A propeller, 82 mm across, throws water out through the tail of a pool robot, and it needs a duct. Work along its axis in mm, from the motor block's joint: the blades lie between 122 and 138. Below them the block's tower, 82 mm wide in x and 80 the other way, ends at 102, with a 29 mm seal nose on top up to 110. Water comes in square to x, from both sides of the tower. You can fix to four bosses with 3.3 mm pilots at 88, placed at x ±56 and 15 either side of the axis. The tail's inner face crosses the axis at 163.7, tilted 24° from square, and has an opening of 86 x 94 there. The jet's thrust is about 4 N. Owners clear hair from the blades through the duct, so keep it open; a grille over the tail's opening, which they unscrew first, keeps fingers out. 40,000 a year.

The gap at the blade tips decides the pump's efficiency, so the bore is a plain 84 mm round: 1 mm of clearance, a little more at the inlet end. A bell mouth 94 mm across leads the water in at 116. There are no vanes or cross bars, which leaves the way free for clearing hair.

Two legs carry the ring, at x ±47.5 to 50.3, so they clear the tower by 6.5 mm and leave the inflow sides open. They are 2.8 mm thick and taper from 50 mm wide at the foot to 42 at the ring. Each ends in a foot with two screw holes.

It is one moulding in ABS; the load is only a few newtons, and the piece sits out of the sun. One mould half forms the space between the legs and the bore up to 143, just past the blades. Beyond that waist the bore widens by 1° for the other half. The outer end is cut parallel to the tail, 0.8 mm short of it. A moulding this long varies by about ±0.3 mm, and the block and the tail add their own scatter, so with a gap of only 0.2 mm some ducts would press on the tail.

The part in CadQuery (millimetres):

```python
"""Flow guide. An open duct: hair is cleared from the propeller through it."""

import math
import cadquery as cq

PUMP_TILT, BLOCK_AT = 52, (0, 80, 87)  # pump axis from upright toward the rear, middle of the block's flange


def polar(r, angle):
    return (r * math.cos(math.radians(angle)), r * math.sin(math.radians(angle)))


def tan(angle):
    return math.tan(math.radians(angle))


BLOCK = cq.Location(BLOCK_AT, (1, 0, 0), -PUMP_TILT)  # the motor block's frame: its z is the pump axis
WALL = 3
DRAFT = 0.75
SIDES = (-1, 1)
SCREW_CLEAR = 4.5
SPLIT_Z = 92
TAIL_Y, TAIL_LEAN = 236, 14  # the tail's flat outer face: its y at the height SPLIT_Z, and its lean from upright
PROPELLER_R = 41
DUCT_R, DUCT_W, WAIST_W, GUIDE_SCREWS, GUIDE_W = PROPELLER_R + 1, 116, 143, [(a * 56, b * 15) for a in SIDES for b in SIDES], 88
GUIDE_LEG, GUIDE_LEG_HALF, GUIDE_FOOT_T = (47.5, 50.3), (25, 21), 2.8  # inner and outer face of the flow guide's legs, and their half width at foot and top


def turned(*profile):
    """A solid of revolution about z through points r, z."""
    return cq.Workplane("XZ").polyline(profile).close().revolve(360, (0, 0, 0), (0, 1, 0))


def pad(x, y, z0, z1, draft=DRAFT):
    """A block about the z axis, of these half sizes at z0, that narrows toward z1."""
    less = abs(z1 - z0) * tan(draft)
    return (
        cq.Workplane("XY", origin=(0, 0, z0))
        .rect(2 * x, 2 * y)
        .workplane(offset=z1 - z0)
        .rect(2 * (x - less), 2 * (y - less))
        .loft(ruled=True)
    )


TAIL = cq.Plane(origin=(0, TAIL_Y, SPLIT_Z), xDir=(-1, 0, 0), normal=(0, *polar(1, TAIL_LEAN)))  # its z points out of the rear face, its y up


def behind_tail(t):
    return cq.Workplane(TAIL).workplane(offset=-t).center(0, 100).rect(500, 400).extrude(100 + t)


def guide_room():
    """The bell mouth and the bore round the propeller, and the space between the legs."""
    bell = turned((0, DUCT_W - 1), (DUCT_R + 5, DUCT_W - 1), (DUCT_R + 5, DUCT_W), (DUCT_R + 2, DUCT_W + 1.5), (DUCT_R + 0.3, DUCT_W + 6), (DUCT_R, WAIST_W), (0, WAIST_W))
    return bell.union(pad(GUIDE_LEG[0], 70, GUIDE_W, DUCT_W))


end, (foot, top) = 200, GUIDE_LEG_HALF
taper = (
    cq.Workplane("YZ")
    .polyline([
        (foot, GUIDE_W), (foot, GUIDE_W + GUIDE_FOOT_T), (top, DUCT_W + 2.6),
        (-top, DUCT_W + 2.6), (-foot, GUIDE_W + GUIDE_FOOT_T), (-foot, GUIDE_W),
    ])
    .close()
    .extrude(60, both=True)
)
duct = turned((0, DUCT_W), (DUCT_R + 8, DUCT_W), (DUCT_R + 8, DUCT_W + 2), (DUCT_R + 4.6, DUCT_W + 3.5), (DUCT_R + 3.5, DUCT_W + 7), (DUCT_R + 2.7, end), (0, end))
legs = pad(GUIDE_LEG[1], 30, GUIDE_W, DUCT_W + 2.6).intersect(taper)
feet = (
    cq.Workplane("XY", origin=(0, 0, GUIDE_W))
    .rect(2 * GUIDE_SCREWS[-1][0] + 12, 2 * foot)
    .extrude(GUIDE_FOOT_T)
    .edges("|Z")
    .fillet(4)
    .faces(">Z")
    .workplane(origin=(0, 0, 0))
    .pushPoints(GUIDE_SCREWS)
    .hole(SCREW_CLEAR)
)
outlet = turned((0, WAIST_W), (DUCT_R, WAIST_W), (DUCT_R + (end - WAIST_W) * tan(1), end), (0, end))

guide = (
    duct.union(legs)
    .union(feet)
    .cut(guide_room().union(outlet))
    .cut(cq.Workplane(obj=behind_tail(WALL + 0.8).val().moved(BLOCK.inverse)))  # the gap to the tail is more than the mouldings scatter
)

result = guide
```
